A robot carries totes on a fork of two long aluminium box beams, which grow from a plate at the robot's end. Near that plate the beams need a tie, or they sway sideways one by one.

Datum: the face of the end plate, on the fork's centre line.
- Beams: 30 mm wide, 110 mm high, 3 mm walls. Their inner faces are 220 mm apart.
- A tote's rim begins 720 mm out. Nothing may stand above the beams, between which the tote is lowered until its rim rests on them.
- Side load: 250 N at 1,070 mm, when the robot swings a full tote.
- People steady the fork by hand when it is changed.
- Every gram counts at the end of the arm: 2 kg at most.
- 1,500 a year.

To stop two beams from swaying separately, the tie must resist shear between them. A flat panel welded along both does this with the least fuss; a cross-bar would work only through its two stiff corners.

I laser-cut it from 6 mm 6061-T6, which welds to the beams. It is 220 mm wide, to fit between their inner faces, and 370 mm long. With its middle 270 mm from the plate it ends at 455 mm, well short of the tote, and its top lies level with the beams.

The load hardly troubles it. With the beams' middles 250 mm apart, each weld passes on at most 250 N × 1,070 / 250 = 1,070 N, about 3 N per millimetre. The thickness is therefore not set by strength. The panel weighs 370 × 220 × 6 mm × 2.7 g/cm³ = 1.3 kg.

The corners are rounded to 2 mm, and both rims are brushed to a 0.4 mm radius for the hands that hold the panel. The upper rim alone would not do: fingers close round the lower one too at both ends of the panel, and the laser leaves it sharp. Both are brushed before the panel is welded in, while they are easy to reach.

CAD program (OpenSCAD, mm):

```openscad
// Fork deck, drawn about the middle of its underside: x runs along the beams, z up.
// In the fork this origin lies 270 mm from the end plate and 6 mm below the beams' top.

$fn = 96;

BRUSHED_R = 0.4;

BEAM_W = 30;
BEAM_Y = 125;
FORK_HALF = BEAM_Y + BEAM_W / 2;

DECK_L = 370;
DECK_W = 2 * (FORK_HALF - BEAM_W);
DECK_T = 6;
CORNER_R = 2;

function corners(w, h) = [for (s = [[1, 1], [-1, 1], [-1, -1], [1, -1]]) [s[0] * w / 2, s[1] * h / 2]];

// A round post with its lower and upper rim rounded.
module post(r, t, rim) {
    rotate_extrude()
        hull() {
            square([r - rim, t]);
            for (z = [rim, t - rim])
                translate([r - rim, z])
                    circle(rim);
        }
}

// lower and upper rim: fingers close round both
hull()
    for (p = corners(DECK_L - 2 * CORNER_R, DECK_W - 2 * CORNER_R))
        translate(p)
            post(CORNER_R, DECK_T, BRUSHED_R);
```
